This is the shell of a benchtop syringe pump, 1,500 a year for five years, with X across from the middle, Y rearward from the drive screw and Z up from the bench. On top, a 224 x 82 x 3 mm plate centred on the origin rests at Z 70 on foam 3 wide and 1.5 thick, along a 218 x 77 rectangle; M4 screws at (±104, ±31) pull up to 400 N each beside 3 mm dowels at (±96.5, -32), a motor unit hangs through X -102 to -28, Y ±25.5, and a 12 mm tube at (92.75, 29). A 105.5 x 67.2 x 7.55 mm display under a 135 x 89 x 0.25 film faces the operator, a floor 219 mm wide closes the shell from Z 8, sockets need the rear open over X -58 to 86 up to Z 34, and spills on top must stay out. The display is taped to a tray, which four M3 screws hold 59 mm to either side of the display's middle and 23 up and down the slope; a lamp snaps into a 4.5 mm hole 99 to the right of that middle and 47 up the slope. M3 screws hold the floor at X 0 and ±102, Y -134, and its upturned rear at X -50, 16 and 82, Z 40.

A slope, a display window, screw bosses and a sealed seat in one shell suit die casting, and 7,500 pieces carry the tool. I use A380, machined and painted.

The outside parts at Z 17 and drafts 0.6 degrees both ways; the core drafts 1.2. Walls are 2.2 to 3 mm at the sides, 2.5 on the slope but 1.75 under the film's recess, and 3 under the plate, where the M4 screws pull. The round nose is 1 mm thick at the rim and 6 at the parting.

The seat is milled flat. Its groove, 3.6 wide and 1 deep, squeezes the foam by a third. The crest in front stands 0.5 mm above the plate, to hold back a spill. The drive's opening is 77 x 53 mm, which leaves at least 1 mm around the motor unit; the tube's is 13.2.

The face slopes at 26 degrees. Its window leaves the display 0.15 mm of play, and a recess 0.75 deep protects the film's edge. A block on the core opens the rear wall up to Z 35, so no slide is needed there.

The part in FreeCAD (millimetres):

```python
"""Housing."""

import math

import FreeCAD as App
import Part
from FreeCAD import Vector

WIDTH, DEPTH, REAR = 226, 190.5, 42
RIM, PARTING, NOSE_R, SLOPE = 8, 17, 11, 26
DECK, DECK_T = 73, 3
DAM_Y, DAM_H, CREST_R, EDGE_R = -41.5, 0.5, 12, 1.5
WALL, SIDE_WALL, NOSE_WALL, SEAT_T = 2.5, 2.3, 5.7, 3
DRAFT = 0.6
CORE_DRAFT = 1.2
OPENING_X, OPENING_W, SEAT_SLEEVE = (-103.5, -26.5), 53, 13.2  # the drive and the clamp pass through the seat
SEAL_LINE, SEAL_R, SEAL_GROOVE = (218, 77), 4, (3.6, 1)  # the deck's seal runs round all holes in the seat
NOTCH_X, NOTCH_TOP = (-62, 98), 35  # for the port panel
BOSS_D, BOSS_THREAD, TRAY_THREAD = 6.2, 8, 5.8
RIB_Y, RIB_T, RIB_W = -55, 1.8, 6
FRONT, SEAT = REAR - DEPTH, DECK - DECK_T
NOSE_Y = FRONT + NOSE_R
SCREEN_UP = 50
OVERLAY = (135, 89)
OVERLAY_UP = 5
OVERLAY_R = 6.5
RECESS, RECESS_PLAY, RECESS_TAPER = 0.75, 0.2, 30
DISPLAY, DISPLAY_T, DISPLAY_R = (105.5, 67.2), 7.55, 0.5  # 4.3 inch module
DISPLAY_UP, DISPLAY_PLAY = -2.5, 0.15  # its border is wider at the lower edge; it lies in the window, level with the recess
WINDOW = (DISPLAY[0] + 2 * DISPLAY_PLAY, DISPLAY[1] + 2 * DISPLAY_PLAY)
TAPE_T = 2
TRAY_SCREWS = [(x, v) for x in (-59, 59) for v in (-23, 23)]  # from the display's middle
LAMP_AT, LAMP_HOLE = (99, 44.5), 4.5
TILT = math.radians(SLOPE)
SLOPE_FOOT = Vector(0, NOSE_Y - NOSE_R * math.sin(TILT), PARTING + NOSE_R * math.cos(TILT))
FACE = App.Placement(SLOPE_FOOT + Vector(0, math.cos(TILT), math.sin(TILT)) * SCREEN_UP, App.Rotation(Vector(1, 0, 0), SLOPE))
PANE = App.Placement(FACE.multVec(Vector(0, DISPLAY_UP, 0)), FACE.Rotation)
TRAY_DOWN = RECESS + DISPLAY_T + TAPE_T
HOLDER_X, HOLDER = 74, (37.5, 78, 37.5)
SEAT_SCREWS = [(x, y) for x in (-104, 104) for y in (-31, 31)]
DOWELS = [(x, -32) for x in (-96.5, 96.5)]
DOWEL_HOLE = 3.2
POST_X = HOLDER_X + HOLDER[0] / 2
POST_Y = 29
SHEET_T = 1.2
BASE_SCREWS = [(x, -134) for x in (-102, 0, 102)]
PANEL_SCREWS = [(x, 40) for x in (-50, 16, 82)]
PITCH = {2.5: 0.45, 3: 0.5, 4: 0.7, 5: 0.8}
TAP_DRILL = {3: 2.5, 4: 3.3, 5: 4.2}
CLEAR = {3: 3.4, 4: 4.5}
DRILL_POINT = 0.3  # a 118 degree point, as a part of the diameter


def tan(degrees):
    return math.tan(math.radians(degrees))


def outline(*corners):
    """A closed wire through these corners (point, radius)."""
    bends = []
    for i, (p, r) in enumerate(corners):
        back = (corners[i - 1][0] - p).normalize()
        ahead = (corners[(i + 1) % len(corners)][0] - p).normalize()
        half = back.getAngle(ahead) / 2
        run = r / math.tan(half)
        middle = p + (back + ahead).normalize() * (r / math.sin(half) - r)
        bends.append((p + back * run, middle, p + ahead * run, r))
    edges = []
    for i, (start, middle, end, r) in enumerate(bends):
        last = bends[i - 1][2]
        if (start - last).Length > 1e-6:
            edges.append(Part.LineSegment(last, start).toShape())
        if r:
            edges.append(Part.Arc(start, middle, end).toShape())
    return Part.Wire(edges)


def rectangle(width, length, r=0, z=0):
    x, y = width / 2, length / 2
    return outline((Vector(-x, -y, z), r), (Vector(x, -y, z), r), (Vector(x, y, z), r), (Vector(-x, y, z), r))


def tapered(width, length, r, height, taper):
    """A block on a rounded rectangle about the origin; it widens with a negative taper."""
    grow = -abs(height) * tan(taper)
    end = rectangle(width + 2 * grow, length + 2 * grow, r + grow if r else 0, height)
    return Part.makeLoft([rectangle(width, length, r), end], True, True)


def side_slab(*corners):
    """A side profile of corners (y, z, radius), extruded beyond both sides."""
    wire = outline(*[(Vector(-WIDTH, y, z), r) for y, z, r in corners])
    return Part.Face(wire).extrude(Vector(2 * WIDTH, 0, 0))


def drafted_slab(width, z, draft):
    """A trapezoid that stands on z, extruded beyond front and rear."""
    low, high = width / 2, width / 2 - DECK * tan(draft)
    points = [(-low, z), (low, z), (high, z + DECK), (-high, z + DECK), (-low, z)]
    wire = Part.makePolygon([Vector(x, -DEPTH, h) for x, h in points])
    return Part.Face(wire).extrude(Vector(0, 2 * DEPTH, 0))


def tapped(d, depth, at, way):
    """The room of a blind tapped hole; the drill goes three pitches further."""
    core, drilled = TAP_DRILL[d] / 2, 3 * PITCH[d]
    thread = Part.makeCylinder(d / 2, depth, at, way)
    drill = Part.makeCylinder(core, drilled, at + way * depth, way)
    point = Part.makeCone(core, 0, DRILL_POINT * 2 * core, at + way * (depth + drilled), way)
    return thread.fuse(drill).fuse(point)


def seal_band(width, depth):
    """A band of this width along the line of the deck's seal, down from the seat."""
    down = Vector(0, 0, -depth)
    outer = rectangle(SEAL_LINE[0] + width, SEAL_LINE[1] + width, SEAL_R + width / 2, SEAT)
    inner = rectangle(SEAL_LINE[0] - width, SEAL_LINE[1] - width, SEAL_R - width / 2, SEAT)
    return Part.Face(outer).extrude(down).cut(Part.Face(inner).extrude(down))


def slope_y(z, inside=0.0):
    return SLOPE_FOOT.y + (z - SLOPE_FOOT.z + inside / math.cos(TILT)) / tan(SLOPE)


def housing_skin():
    """The wedge with its round nose, drafted both ways from the parting."""
    top = DECK + DAM_H
    upper = side_slab(
        (FRONT, PARTING, 0),
        (FRONT, PARTING + NOSE_R * tan((90 - SLOPE) / 2), NOSE_R),
        (slope_y(top), top, CREST_R),
        (REAR - (top - PARTING) * tan(DRAFT), top, 0),
        (REAR, PARTING, 0),
    )
    upper = upper.common(drafted_slab(WIDTH, PARTING, DRAFT))
    upper = upper.makeFillet(EDGE_R, [e for e in upper.Edges if abs(e.CenterOfMass.x) > WIDTH / 4 and e.CenterOfMass.z > PARTING + 1])
    skin = upper.fuse(upper.mirror(Vector(0, 0, PARTING), Vector(0, 0, 1))).removeSplitter()
    return skin.common(Part.makeBox(2 * WIDTH, 2 * DEPTH, 2 * DECK, Vector(-WIDTH, -DEPTH, RIM)))


def housing_room():
    """What the core leaves hollow, less the bosses and ribs."""
    roof, ridge, front, back = SEAT - SEAT_T, DECK + DAM_H - WALL, FRONT + NOSE_WALL, REAR - SIDE_WALL
    knee = SLOPE_FOOT.z - WALL / math.cos(TILT)
    room = side_slab(
        (front, RIM, 0),
        (back, RIM, 0),
        (back - (roof - RIM) * tan(CORE_DRAFT), roof, 1.3),
        (DAM_Y - WALL + 0.5, roof, 1.3),
        (DAM_Y - WALL, ridge, 1.3),
        (slope_y(ridge, WALL), ridge, 1.3),
        (slope_y(knee, WALL), knee, 4),
    )
    room = room.common(drafted_slab(WIDTH - 2 * SIDE_WALL, RIM, CORE_DRAFT))
    room = room.makeFillet(1, [e for e in room.Edges if abs(e.CenterOfMass.x) > WIDTH / 4 and e.CenterOfMass.z > RIM + 1])
    for x, y in BASE_SCREWS:  # bosses for the base
        room = room.cut(Part.makeCone(BOSS_D / 2, BOSS_D / 2 + 25 * tan(CORE_DRAFT), 25, Vector(x, y, RIM + SHEET_T)))
    for x in (SIDE_WALL - WIDTH / 2, WIDTH / 2 - SIDE_WALL):  # side ribs, on which the base rests
        room = room.cut(tapered(2 * RIB_W, RIB_T, 0, DECK, -DRAFT).translated(Vector(x, RIB_Y, RIM + SHEET_T)))
    rib_edges = [
        e for e in room.Edges
        if abs(e.CenterOfMass.x) > WIDTH / 2 - RIB_W and abs(e.CenterOfMass.y - RIB_Y) < RIB_T and e.Length > DECK / 2
    ]
    room = room.makeFillet(0.8, rib_edges)
    room = room.cut(tray_bosses())
    to_face = FACE.inverse()
    boss_edges = [
        e for e in room.Edges
        if abs(to_face.multVec(e.CenterOfMass).z + WALL) < 0.01
        and any(abs(e.CenterOfMass.x - x) < BOSS_D for x, v in TRAY_SCREWS)
    ]
    room = room.makeFillet(0.6, boss_edges)
    # the display's window, whose flare leads it in
    window = tapered(*WINDOW, DISPLAY_R + DISPLAY_PLAY, RECESS - WALL - 0.1, -RECESS_TAPER)
    window = window.translated(Vector(0, 0, -RECESS)).transformed(PANE.toMatrix())
    return room.fuse(window)


def slot(x, y, z, length, width):
    """The wire of a slot along Y."""
    r, half = width / 2, (length - width) / 2
    a, b = Vector(x + r, y + half, z), Vector(x - r, y + half, z)
    c, d = Vector(x - r, y - half, z), Vector(x + r, y - half, z)
    return Part.Wire([
        Part.Arc(a, Vector(x, y + half + r, z), b).toShape(),
        Part.LineSegment(b, c).toShape(),
        Part.Arc(c, Vector(x, y - half - r, z), d).toShape(),
        Part.LineSegment(d, a).toShape(),
    ])


def tray_bosses():
    """Four pillars along the pull, whose ends lie parallel to the slope."""
    above = Part.makeBox(2 * WIDTH, 2 * DEPTH, 50, Vector(-WIDTH, -DEPTH, -TRAY_DOWN)).transformed(FACE.toMatrix())
    grow = 2 * 18 * tan(CORE_DRAFT)
    bosses = []
    for x, v in TRAY_SCREWS:
        end = PANE.multVec(Vector(x, v, -TRAY_DOWN))
        low = slot(end.x, end.y - 1.6, end.z - 4, BOSS_D + 4, BOSS_D - 0.2)
        high = slot(end.x, end.y - 1.6, end.z + 14, BOSS_D + 4 + grow, BOSS_D - 0.2 + grow)
        bosses += Part.makeLoft([low, high], True, True).common(above).Solids
    return Part.makeCompound(bosses)


def housing_windows():
    """What the cavity's steel forms: the overlay's recess and the openings in the seat."""
    recess = tapered(OVERLAY[0] + 2 * RECESS_PLAY, OVERLAY[1] + 2 * RECESS_PLAY, OVERLAY_R + RECESS_PLAY, 2 * RECESS, -RECESS_TAPER)
    recess = recess.translated(Vector(0, OVERLAY_UP, -RECESS)).transformed(FACE.toMatrix())
    opening = tapered(OPENING_X[1] - OPENING_X[0], OPENING_W, 1, 10, -4)
    opening = opening.translated(Vector(sum(OPENING_X) / 2, 0, SEAT - SEAT_T))
    sleeve = Part.makeCone(SEAT_SLEEVE / 2, SEAT_SLEEVE / 2 + 10 * tan(4), 10, Vector(POST_X, POST_Y, SEAT - SEAT_T))
    return Part.makeCompound([recess, opening, sleeve])


def housing_notch():
    """The core's block that opens the rear wall for the port panel."""
    block = tapered(NOTCH_X[1] - NOTCH_X[0] + 3, 20, 0, NOTCH_TOP - RIM, 3)
    block = block.translated(Vector(sum(NOTCH_X) / 2, REAR, RIM))
    return block.makeFillet(3, [e for e in block.Edges if e.BoundBox.ZMin > NOTCH_TOP - 0.1 and e.BoundBox.XLength < 1])


def seat_step():
    """The step behind the spill dam, in which the deck lies."""
    return Part.makeBox(2 * WIDTH, REAR + 5 - DAM_Y, DECK + 2 - SEAT, Vector(-WIDTH, DAM_Y, SEAT))


housing = housing_skin()
for room in (housing_windows(), housing_room(), housing_notch(), seat_step()):
    housing = housing.cut(room)
housing = housing.cut(seal_band(*SEAL_GROOVE))

UP, DOWN = Vector(0, 0, 1), Vector(0, 0, -1)
OUT = FACE.Rotation.multVec(UP)
holes = [Part.makeCylinder(CLEAR[4] / 2, SEAT_T + 0.2, Vector(x, y, SEAT), DOWN) for x, y in SEAT_SCREWS]
holes += [Part.makeCylinder(DOWEL_HOLE / 2, SEAT_T + 0.2, Vector(x, y, SEAT), DOWN) for x, y in DOWELS]
holes += [tapped(3, BOSS_THREAD, Vector(x, y, RIM + SHEET_T), UP) for x, y in BASE_SCREWS]
holes += [tapped(3, TRAY_THREAD, PANE.multVec(Vector(x, v, -TRAY_DOWN)), OUT) for x, v in TRAY_SCREWS]
holes += [Part.makeCylinder(CLEAR[3] / 2, 5, Vector(x, REAR, z), Vector(0, -1, 0)) for x, z in PANEL_SCREWS]
holes.append(Part.makeCylinder(LAMP_HOLE / 2, 5, FACE.multVec(Vector(*LAMP_AT, 0)), OUT * -1))
for hole in holes:
    housing = housing.cut(hole)

result = housing
Part.show(result)
```
